Each side screen of a three-screen simulator hangs on one of these, 400 a year. Distances run along it from the corner where its centreline meets that of the centre beam, a 45 × 90 mm box section, at a 45° turn. A folded channel grips its root, 91.2 mm high inside, with upright M8 bolts at 41, 76 and 111 mm and one level M8 bolt at 93 mm. The channel ends at 138 mm. The screen weighs 7 kg, has VESA 75 holes, and is centred at about 518 mm with some sideways adjustment. Its cables should pass through. The far end is the machine's widest point, so it should be kept in.

The VESA pattern sets the height. Two rows of slots 75 mm apart and 7 mm wide span 82 mm, which just fits the flat of a 90 mm face. That also matches the centre beam, so I use the same 45 × 90 mm box tube in S235. Stress doesn't decide the wall: the screen makes 26 N m at the channel's end, about 3 MPa with 1.5 mm.

The slots are 140 mm long and let the screen shift 29 mm each way. An oval hole, 60 × 24 mm, passes the cables at 450 mm. The M8 bolts get 12.1 mm holes for sleeves, since they would crush so thin a wall.

The root is mitred at 22.5°. The far end is cut at 45°, parallel to the machine's side, which saves 16 mm on each side of the machine compared with a square end. Turned over, the same piece fits the other side.

The part in OpenSCAD (millimetres):

```openscad
// Screen wing. The same piece, turned over, serves both sides; +y is toward the rider.

$fn = 96;
eps = 0.01;

GAP = 0.2;  // the root's mitre is set back this far from the corner, along the wing
CLEAR_4 = 4.5;
CRUSH_HOLE = 12.1;
SCREEN = [45, 90];
SCREEN_WALL = 1.5;
SCREEN_CORNER = 3;
WING_SWEEP = 45;
WING_L = 665;
CORNER_BOLTS = [41, 76, 111];
CORNER_SIDE_BOLT = 93;
VESA = 75;  // VESA 75
WING_SLOT = [140, 7];
WING_SLOT_AT = 518;
WING_PIN_AT = 630;
OVAL = [60, 24];
WING_OVAL_AT = 450;

module rounded_rectangle(size, corner) {
    offset(r = corner)
        square([size[0] - 2 * corner, size[1] - 2 * corner], center = true);
}

module box_section(size, wall, corner) {
    difference() {
        rounded_rectangle(size, corner);
        rounded_rectangle([size[0] - 2 * wall, size[1] - 2 * wall], corner - wall);
    }
}

module slot(size) {
    hull()
        for (side = [-1, 1])
            translate([side * (size[0] - size[1]) / 2, 0])
                circle(d = size[1]);
}

// plan of the wing between its two mitres, wider than the tube
module wing_plan() {
    y = SCREEN[0];
    root = y * tan(WING_SWEEP / 2);
    tip = y * tan(WING_SWEEP);
    polygon([
        [GAP - root, -y],
        [WING_L - tip, -y],
        [WING_L + tip, y],
        [GAP + root, y]
    ]);
}

module wing() {
    difference() {
        intersection() {
            translate([-SCREEN[0], 0, 0])
                rotate([90, 0, 90])
                    linear_extrude(WING_L + 2 * SCREEN[0] + eps)
                        box_section(SCREEN, SCREEN_WALL, SCREEN_CORNER);
            linear_extrude(2 * SCREEN[1], center = true)
                wing_plan();
        }

        // through the top and bottom
        linear_extrude(2 * SCREEN[1], center = true) {
            for (u = CORNER_BOLTS)
                translate([u, 0])
                    circle(d = CRUSH_HOLE);
            translate([WING_OVAL_AT, 0])
                slot(OVAL);
        }

        // through both sides
        rotate([90, 0, 0])
            linear_extrude(2 * SCREEN[0], center = true) {
                for (side = [-1, 1])
                    translate([WING_SLOT_AT, side * VESA / 2])
                        slot(WING_SLOT);
                translate([CORNER_SIDE_BOLT, 0])
                    circle(d = CRUSH_HOLE);
            }

        // through the -y side only
        translate([WING_PIN_AT, 0, 0])
            rotate([90, 0, 0])
                cylinder(h = SCREEN[0], d = CLEAR_4);
    }
}

wing();
```
